A quartz rod that pushes and pulls wafer boats is gripped near its tail by this piece, which must let an operator turn the rod by half a turn and lock it by hand at either end. It sits on a horizontal ground rod of 12 mm, along which it is adjusted and then fixed; the quartz rod's sleeve, 25 mm in diameter, runs square to that rod with its axis 22 mm higher, and has 40.3 mm between its flange and a turning lever 32 mm wide, 12 mm thick and 34 mm long from the axis. The quartz rod takes 136 N either way along its axis and weighs 0.38 kg, with its centre of mass 640 mm ahead of the 12 mm rod; the air is clean, and 80 are needed a year.

Pulling is the worst case, since force and weight then turn the holder the same way: 136 × 22 mm + 3.7 N × 640 mm = 5.4 N·m about the 12 mm rod. A split clamp resists this without play or a key.

The holder is milled from 6061-T6 as a 48 × 40 × 62 mm block and anodised; 40 mm leaves the sleeve 0.3 mm of float. An M6 cross screw closes a 1.5 mm slit. The slit runs on past the clamp bore to 16 mm above its axis, because the thick jaws would hardly bend if it ended in the bore. At 5 N·m the screw pulls 5 / (0.2 × 0.006) = 4.2 kN. I estimate that closing takes up to 2.9 kN and that the clamp then holds 5.9 N·m: a thin margin, to be tested.

Two 4 mm pin holes, 18 mm to one side of the sleeve's axis and 14 mm above and below it, stop the 32 mm lever at each end of its half turn. An M6 side thread takes the locking screw.

CAD program (CadQuery, mm):

```python
"""Rod holder."""

import cadquery as cq

SIDES = (-1, 1)
CLEAR = {3: 3.4, 4: 4.5, 5: 5.5, 6: 6.6}  # clearance holes
LEAD_IN = 0.5
PIN_D = 4
PIN_L = 16
CROSS_D = 12
SLIT = 1.5
PINCH_OFF = 6
PINCH_END = 14
ROD_RISE = 22
HOLDER_W, HOLDER_L, HOLDER_WALL = 48, 40, 7.5
HOLDER_SLIT = 16  # the holder's slit runs on so far above the cross rod's axis, which lets its thick jaws close
SLEEVE_D = 25
LEVER_W = 32
LEVER_STOPS, STOP_PIN_OUT = [(LEVER_W / 2 + PIN_D / 2, s * 14) for s in SIDES], 6


def seat(body, face, origin, d):
    """A bore with its lead-in."""
    return body.faces(face).workplane(origin=origin).cskHole(d, d + 2 * LEAD_IN, 90)


def pinch(body, thread=6):
    """A slit that runs out of a bore, from so far behind its middle, and the screw across it."""
    body = (
        body.faces(">Y")
        .workplane(origin=(0, 0, -CROSS_D / 2 - PINCH_OFF))
        .cboreHole(thread, CLEAR[thread], HOLDER_L / 2)
    )
    slit = (
        cq.Workplane("XY", origin=(0, 0, HOLDER_SLIT))
        .rect(8 * CROSS_D, SLIT)
        .extrude(-(3 * CROSS_D + HOLDER_SLIT))
    )
    return body.cut(slit)


def make_rod_holder():
    """Its origin lies on the cross rod."""
    bottom = -CROSS_D / 2 - PINCH_END
    top = ROD_RISE + SLEEVE_D / 2 + HOLDER_WALL
    body = (
        cq.Workplane("XY", origin=(0, 0, bottom))
        .box(HOLDER_W, HOLDER_L, top - bottom, centered=(True, True, False))
        .edges("|Y")
        .fillet(3)
    )
    body = seat(body, ">Y", (0, 0, ROD_RISE), SLEEVE_D)
    body = seat(body, ">X", (0, 0, 0), CROSS_D)
    body = body.faces("<X").workplane(origin=(0, 0, ROD_RISE)).hole(6, HOLDER_W / 2)
    for x, z in LEVER_STOPS:
        body = (
            body.faces("<Y")
            .workplane(origin=(x, 0, ROD_RISE + z))
            .hole(PIN_D, PIN_L - STOP_PIN_OUT)
        )
    return pinch(body)


result = make_rod_holder()
```
